Food and drinks stand on this board, the upper layer of a serving robot's tray. It needs at least 250 × 120 mm of flat surface; 1 kg rests on it, and a hand may press 25 N anywhere. Datum is the middle of the rear edge, at the upper surface. Two metal arms, each 15 mm wide, lie between 90 and 105 mm from the centreline; their tops are 11 mm below the surface and they reach 131 mm forward from the rear edge. Screws come up through them 96.5 mm from the centreline, 46 and 116 mm forward. A light board is glued below, at most 20 mm down. The tray sits high on a narrow robot, so low mass matters. Spills are wiped off. Each robot has one, and one robot is built a year.

Low mass high up asks for a hollow board, while the arms need solid wood for their screws. I rout 18 mm plywood, 288 × 150 mm, from below and paint it.

Four pockets, 14.5 mm deep, leave a 3.5 mm skin, 8 mm rims and a 5 mm middle rib. They take away about half the wood, and the board glued below closes them. The widest pocket spans 82.5 mm. If 50 mm of skin shares a 25 N press, the stress is 25 × 82.5/4 over 102 mm³, or 5 MPa, which is low for plywood.

Over each arm the wood stays 11 mm thick above a 7 mm deep channel. Pilot holes 8 mm deep leave 3 mm below the surface, so no screw shows. The channels are open to the rear, where the arms enter. The upper front edge is rounded to 8 mm, which still leaves 142 mm of flat depth.

CAD program (FreeCAD, mm):

```python
"""Tray top. The front looks to -y. The origin lies on the centreline at the lower face, 18 mm below the brief's datum and 105 mm ahead of it."""

import FreeCAD as App
import Part
from FreeCAD import Vector

SIDES = 1, -1
Z = Vector(0, 0, 1)
PLAY = 0.4
PILOT_3 = 2.1
TRAY_W, TRAY_DEPTH, TRAY_T, TRAY_Z, TRAY_BACK, TRAY_NOSE_R = 288, 150, 18, 469, 105, 8
TRAY_JOINT = TRAY_Z - TRAY_T
TRAY_RIM = 8
TRAY_RIB = 5
TRAY_CORNER = 6
TRAY_POCKET = 14.5
BODY_W = 240
FRAME_T = 15
INNER_X = BODY_W / 2 - FRAME_T
ARM = 15
ARM_FRONT = -26
ARM_Z = 458
ARM_SCREW_IN = 8.5
ARM_SCREW_X = INNER_X - ARM_SCREW_IN
TRAY_SCREW_YS = (-11, 59)
TRAY_PILOT_DEPTH = 8


TRAY_SCREWS = [(side * ARM_SCREW_X, y) for side in SIDES for y in TRAY_SCREW_YS]


def drill(shape, holes):
    return shape.cut([Part.makeCylinder(d / 2, depth, mouth, way) for mouth, way, d, depth in holes])


def rounded_block(x, y, width, depth, height):
    """Block on z = 0, centred on x and y, with rounded upright edges."""
    block = Part.makeBox(width, depth, height, Vector(x - width / 2, y - depth / 2, 0))
    upright = [e for e in block.Edges if abs(e.CenterOfMass.z - height / 2) < 1e-4]
    return block.makeFillet(TRAY_CORNER, upright)


def tray_channels():
    """Room for the arms, open to the rear."""
    front, rear = ARM_FRONT - TRAY_CORNER, TRAY_BACK + 2 * TRAY_CORNER
    return [
        rounded_block(side * (INNER_X - ARM / 2), (front + rear) / 2, ARM + 2 * PLAY, rear - front, ARM_Z - TRAY_JOINT)
        for side in SIDES
    ]


def tray_pockets():
    inner, outer, edge = INNER_X - ARM - TRAY_RIB, INNER_X + TRAY_RIB, TRAY_W / 2 - TRAY_RIM
    pockets = []
    for side in SIDES:
        for a, b in (TRAY_RIB / 2, inner), (outer, edge):
            pockets.append(
                rounded_block(
                    side * (a + b) / 2, TRAY_BACK - TRAY_DEPTH / 2, b - a, TRAY_DEPTH - 2 * TRAY_RIM, TRAY_POCKET
                )
            )
    return pockets


top = Part.makeBox(TRAY_W, TRAY_DEPTH, TRAY_T, Vector(-TRAY_W / 2, TRAY_BACK - TRAY_DEPTH, 0))
nose = [
    e
    for e in top.Edges
    if abs(e.CenterOfMass.y - (TRAY_BACK - TRAY_DEPTH)) < 1e-4 and abs(e.CenterOfMass.z - TRAY_T) < 1e-4
]
top = top.makeFillet(TRAY_NOSE_R, nose)
top = top.cut(tray_pockets())
top = top.cut(tray_channels())
top = drill(top, [(Vector(x, y, ARM_Z - TRAY_JOINT), Z, PILOT_3, TRAY_PILOT_DEPTH) for x, y in TRAY_SCREWS])

result = top.removeSplitter()
Part.show(result)
```
